Leads and a spray hose leave the open end of a drone's arm root where the arm folds. Hose-down water must not run into the tube and on to the electronics.

- The tube's inside is eight-sided, 31 mm across flats. On four sides a land 8.2 mm wide stands in to 13 mm from the axis.
- From the tube's axis (aside, up) pass: two leads of 3.6 mm at (−9.5, 1.2) and (−7.5, 6.8), one of 2.4 mm at (−9, −4.2), and an 8 mm hose at (2, −6).
- Half of the arms have this pattern mirrored left to right.
- The hose slides about 55 mm each time the arm folds; the leads stay still here.
- Leads and hose are already joined up when the seal is replaced in the field.
- Right in front of the tube's end the hinge has a wall with a round opening of 29 mm. A new seal has to go in through it.
- No pressure, only splashes.
- 12,000 a year.

Splashes without pressure need only a soft plug. Closed-cell foam takes up no water, gives way to the sliding hose and can be stamped from sheet with a steel-rule die, holes included.

The outline follows the tube's inside, lands too, but is 0.6 mm larger all round. That squeeze holds the bung in place without glue. It is 4 mm thick.

The four holes have the size of what passes through them. The foam closes on the leads, while the hose can still slide.

A knife slit, which takes no material away, runs to each hole, so the bung can be put round leads and hose that are already connected. It is 32.2 mm across flats, 3.2 mm more than the hinge's opening, but the soft foam folds and is tucked through.

The part is flat and the same on both faces. Turned over, it fits the mirrored arms, so one die and one stock item serve all of them.

CAD program (build123d, mm):

```python
"""Root bung. Shuts the root tube's mouth against wash water; it grips the leads, and the hose slides through it. A knife slit leads from the edge to each hole; the slits are not drawn"""

from math import pi, tan
from build123d import *

DRIVE_D = 3.6
LEAD_D = 2.4
ROOT_AF = 35
ROOT_WALL = 2
ROOT_LAND, ROOT_LAND_W = 4.5, 8.2  # the wall is thicker where it is tapped and bolted
BUNG_WAYS, BUNG_T, BUNG_GRIP = {"plus": (-9.5, 1.2, DRIVE_D), "minus": (-7.5, 6.8, DRIVE_D), "signal": (-9, -4.2, LEAD_D), "hose": (2, -6, 8)}, 4, 0.6
CUT = Mode.SUBTRACT


def root_hollow(grow=0):
    """The extrusion's inside, with a land on each of four sides."""
    r, land, side = ROOT_AF / 2 - ROOT_WALL + grow, ROOT_AF / 2 - ROOT_LAND + grow, ROOT_LAND_W / 2 - grow
    flat = r * tan(pi / 8)
    quarter = [(land, side), (r, side), (r, flat), (flat, r), (side, r), (side, land)]
    return [(x * c - y * s, x * s + y * c) for c, s in ((1, 0), (0, 1), (-1, 0), (0, -1)) for x, y in quarter]


with BuildPart() as bung:
    with BuildSketch():
        Polygon(*root_hollow(BUNG_GRIP), align=None)
        for aside, up, d in BUNG_WAYS.values():
            with Locations((aside, up)):
                Circle(d / 2, mode=CUT)
    extrude(amount=BUNG_T / 2, both=True)

result = bung.part
```
